While a powered chair moves the patient's knee, the thigh must stay down on the seat. Design the rigid cover that lies over one thigh and spreads the pull of a belt. The belt is 50 mm wide and 1.5 mm thick, runs across the chair over two such covers, and must not wander off them. Their centres are 216 mm apart. Inside goes a 7 mm foam liner, and thighs up to 170 mm wide must fit. For slim thighs the cover comes down onto the seat; for thick ones it rides up with the belt. The ankle support can push with 190 N, which tries to lift the thigh. The cover is worn over clothing for long sessions. We need 4,000 a year.

A curved shell with belt guides, at 4,000 a year, pays for one mould, so it is 3 mm ABS in a single piece.

The arch has an outer radius of 98 mm. With wall and liner off, 176 mm is left for the thigh, and two shells side by side keep almost 19 mm between them. The sides open by 3° for the mould. Lower corners of 64 mm radius keep the ends from digging in when the shell tilts.

A flat oval crest, 110 × 200 mm, stands 7 mm above the arch and gives the belt a broad place to press.

Two bridges, 38 mm either side of the middle, hold the belt in line. The way under each is about 51 mm wide and 2.4 mm high, so the webbing slides freely. The crest is open beneath them, which lets the mould's core form the ways from inside without slides.

Four slots, about 5 × 28 mm seen from above, pierce the shell's flanks.

The model, in CadQuery:

```python
"""Thigh shell."""

from math import cos, radians, sin, tan
import cadquery as cq


def polar(r, angle, centre=(0, 0)):
    return centre[0] + r * cos(radians(angle)), centre[1] + r * sin(radians(angle))


PLATE_T = 5
DRAFT = 1
FRAME_TOP = 505
SEAT_Z = FRAME_TOP + PLATE_T
SEAT_H = 50
SHELL_Z = 570
SHELL_R = 98
SHELL_T = 3
SHELL_DRAFT = 3
SHELL_FOOT = SEAT_Z + SEAT_H - SHELL_Z
SHELL_TOP_L, SHELL_FOOT_L, SHELL_CORNER = 276, 230, 64
CREST, CREST_H, CREST_EDGE, CREST_DRAFT = (110, 200), 105, 4, 8
VENT, VENT_X, VENT_PITCH = (5, 28), 88, 122
BELT_W = 50
KEEPER_X, KEEPER, KEEPER_GAP = 38, (10, 60, 5), 2.4  # two moulded bridges on each crest, under which the belt slides


def arch(r, foot=SHELL_FOOT - 10):
    """A solid arch along y, its sides drafted down to foot."""
    x, z = polar(r, SHELL_DRAFT)
    toe = x + (z - foot) * tan(radians(SHELL_DRAFT))
    return (
        cq.Workplane("XZ")
        .moveTo(x, z)
        .threePointArc((0, r), (-x, z))
        .lineTo(-toe, foot)
        .lineTo(toe, foot)
        .close()
        .extrude(SHELL_TOP_L / 2 + 20, both=True)
    )


def crest(inset):
    """The oval, flat-topped rise that the belt presses on."""
    down = 40
    top = [size / 2 - inset for size in CREST]
    bottom = [size + down * tan(radians(CREST_DRAFT)) for size in top]
    return (
        cq.Workplane("XY")
        .workplane(offset=CREST_H - inset - down)
        .ellipse(*bottom)
        .workplane(offset=down)
        .ellipse(*top)
        .loft()
        .edges(">Z")
        .fillet(CREST_EDGE - inset)
    )


def keepers(length, height):
    """The two blocks on the crest that become the belt's bridges; shorter and lower, the ways under them."""
    return (
        cq.Workplane("XY")
        .workplane(offset=CREST_H - SHELL_T - 1)
        .rarray(2 * KEEPER_X, 1, 2, 1)
        .rect(KEEPER[0], length)
        .extrude(SHELL_T + 1 + height, taper=SHELL_DRAFT)
    )


def shell_trim(inset):
    """The shell's outline as seen from the side."""
    top, foot = SHELL_TOP_L / 2 - inset, SHELL_FOOT_L / 2 - inset
    low, high = SHELL_FOOT + inset, CREST_H + KEEPER[2] + 1
    outline = (
        cq.Sketch()
        .polygon([(-foot, low), (foot, low), (top, high), (-top, high), (-foot, low)])
        .vertices("<Y")
        .fillet(SHELL_CORNER - inset)
    )
    return cq.Workplane("YZ").placeSketch(outline).extrude(SHELL_R + 10, both=True)


def thigh_shell_body():
    return arch(SHELL_R).union(crest(0)).union(keepers(*KEEPER[1:]))


vents = (
    cq.Workplane("XY")
    .workplane(offset=60)
    .placeSketch(
        cq.Sketch()
        .rarray(2 * VENT_X, VENT_PITCH, 2, 2)
        .rect(*VENT)
        .reset()
        .vertices()
        .fillet(1.5)
    )
    .extrude(-40, taper=-DRAFT)
)

result = (
    thigh_shell_body()
    .cut(arch(SHELL_R - SHELL_T))
    .cut(crest(SHELL_T))
    .intersect(shell_trim(0))
    .cut(vents)
    .cut(keepers(BELT_W + 1.4, KEEPER_GAP))
)
```
